In a washing drone's nose, one part carries flight controller, camera and power board. Datum: front face of the frame's cross beam, at its mid-height and centre; x across, y forward, z up.

- Beam: 50 mm high; M5 bolts at x ±66, z 0; screw tips may protrude at x ±87, z 0.
- Two 10 mm gussets at x ±66, M4 at z -55 and -81, and at y 26.5 and 93.5.
- Controller above z -103: M4 at x ±45, y 64.5.
- Camera hung below that level: M4 at x ±25, y 116.5, lead between them.
- Power board, upright: standoffs at x ±45.5, z -79.5 and 7.5; 10 W of heat through a pad.
- Leads pass the upright face at x ±84, z -41.
- Nose cover: screws at x ±84, y 56.5 and 118.5; beyond y 130 its opening is 144 wide and must be closed. Its front leans from y 138.5 at z -103 to y 161.3 at z -72, where the opening ends.
- Under 1 kg, 5 g shock; spray.
- 100 a year.

An upright board against the beam and a level floor for controller and camera suggest one L of sheet. It is 2 mm 5052, laser-cut and bent twice.

The upright wall lies flat on the beam, between it and the gussets, and also spreads the power board's 10 W. Aluminium suits both jobs. The gussets keep the floor steady under the controller, so the sheet itself can stay thin.

The floor runs 138 mm forward and then bends up into a lip that closes the cover's opening: it stands in the opening, 1 mm below its top edge. With the bend 7.5 mm further forward and the lip 3 mm shorter, it would stand 5.5 mm ahead of the cover's front and leave a slot of that width along the top, open to spray. The tray is 190 mm wide, but only 142 mm beyond y = 130, which leaves 1 mm each side in the opening.

Two 8 mm holes give the frame screws' tips room. Lead holes of 14 mm take grommets. The standoff holes are drilled in a jig after bending, because the standoffs are pressed in. The lip has no holes: nothing is fastened to it, and a hole there would let spray through. The tray is tumbled and anodised.

CAD program (FreeCAD, mm):

```python
"""Avionics tray. Its floor and lip are the black chin under the nose.
Here y points backward, and the brief's datum lies at y = -301.5, z = 623."""

import FreeCAD as App
import Part
from FreeCAD import Vector

UP = Vector(0, 0, 1)
BACK = Vector(0, 1, 0)
SIDES = (-1, 1)
CLEARANCE = {3: 3.4, 4: 4.5, 5: 5.5, 6: 6.6, 8: 9}
TAPPING_CLEAR = 3.9
GROMMET_WALL = 2
NODE_X = 193
NODE_Y = 289
FRONT_Z = 623
BEAM_W = 25
CROSS_SCREWS = (88, 106)
CHIN_W = 144
CHIN_TOP = 551
CHIN_BOSSES = [(84, -358), (84, -420)]
CHIN_T, CHIN_Z, CHIN_BOLT_X = 2, 518, 66
GUSSET_WALL_Z = (542, 568)
GUSSET_FLOOR_Y = (-328, -395)
GIMBAL_Y = -418
GIMBAL_SCREW_X = 25
CONTROLLER_Y, CONTROLLER_SCREW_X = -366, 45
POWER_BOARD = (100, 96)
BOARD_EDGE = 4.5
STANDOFF_D = 4.2
POWER_BOARD_Z = 587
TRAY_HALF_W = 95


def beside(path, distance):
    """The corners of a line that runs at a distance to the left of the path."""
    ways = [b - a for a, b in zip(path, path[1:])]
    normals = [Vector(0, -w.z, w.y).normalize() for w in ways]
    out = []
    for here, a, b in zip(path, normals[:1] + normals, normals + normals[-1:]):
        out.append(here + (a + b) * (distance / (1 + a.dot(b))))
    return out


def bent_sheet(path, t, half_width):
    """A sheet along its middle line; each bend has one thickness as its inside radius."""
    path = [Vector(-half_width, y, z) for y, z in path]
    outside, inside = beside(path, t / 2), beside(path, -t / 2)
    section = Part.Face(Part.makePolygon(outside + inside[::-1] + outside[:1]))
    sheet = section.extrude(Vector(2 * half_width, 0, 0))
    for corners, radius in ((inside[1:-1], t), (outside[1:-1], 2 * t)):
        middles = [c + Vector(half_width, 0, 0) for c in corners]
        bends = [e for e in sheet.Edges
                 if any(e.CenterOfMass.distanceToPoint(m) < 1e-3 for m in middles)]
        sheet = sheet.makeFillet(radius, bends)
    return sheet


def wall_hole(x, z, d):
    return Part.makeCylinder(d / 2, CHIN_T, Vector(x, CHIN_WALL_Y, z), BACK)


def floor_hole(x, y, d):
    return Part.makeCylinder(d / 2, CHIN_T, Vector(x, y, CHIN_Z), UP)


def board_screws(size):
    return [(x * (size[0] / 2 - BOARD_EDGE), y * (size[1] / 2 - BOARD_EDGE)) for x in SIDES for y in SIDES]


CHIN_WALL_Y = -NODE_Y - BEAM_W / 2 - CHIN_T
AVIONICS_TRAY = [
    (CHIN_WALL_Y + CHIN_T / 2, FRONT_Z + 22),
    (CHIN_WALL_Y + CHIN_T / 2, CHIN_Z + CHIN_T / 2),
    (-439.5, CHIN_Z + CHIN_T / 2),
    (-462.3, CHIN_TOP - 1.6),  # the lip stands in the cover's opening, 1 below its top edge
]
AVIONICS_TRAY_WAY = (84, 582)

tray = bent_sheet(AVIONICS_TRAY, CHIN_T, TRAY_HALF_W)

cuts = []
for s in SIDES:
    x0, x1 = sorted((s * (CHIN_W / 2 - 1), s * 100))
    cuts.append(Part.makeBox(x1 - x0, 48, CHIN_TOP - CHIN_Z, Vector(x0, -480, CHIN_Z)))
    cuts += [
        wall_hole(s * CHIN_BOLT_X, FRONT_Z, CLEARANCE[5]),
        wall_hole(s * (NODE_X - max(CROSS_SCREWS)), FRONT_Z, 8),  # room for a frame screw's tip
        floor_hole(s * GIMBAL_SCREW_X, GIMBAL_Y, CLEARANCE[4]),
        floor_hole(s * CONTROLLER_SCREW_X, CONTROLLER_Y, CLEARANCE[4]),
    ]
    cuts += [wall_hole(s * CHIN_BOLT_X, z, CLEARANCE[4]) for z in GUSSET_WALL_Z]
    cuts += [floor_hole(s * CHIN_BOLT_X, y, CLEARANCE[4]) for y in GUSSET_FLOOR_Y]
    cuts += [floor_hole(s * x, y, TAPPING_CLEAR) for x, y in CHIN_BOSSES]
    # The hole for a grommet.
    cuts.append(wall_hole(s * AVIONICS_TRAY_WAY[0], AVIONICS_TRAY_WAY[1], 10 + 2 * GROMMET_WALL))
cuts.append(floor_hole(0, GIMBAL_Y, TAPPING_CLEAR))
cuts += [wall_hole(x, POWER_BOARD_Z + z, STANDOFF_D) for x, z in board_screws(POWER_BOARD)]

result = tray.cut(cuts)
Part.show(result)
```
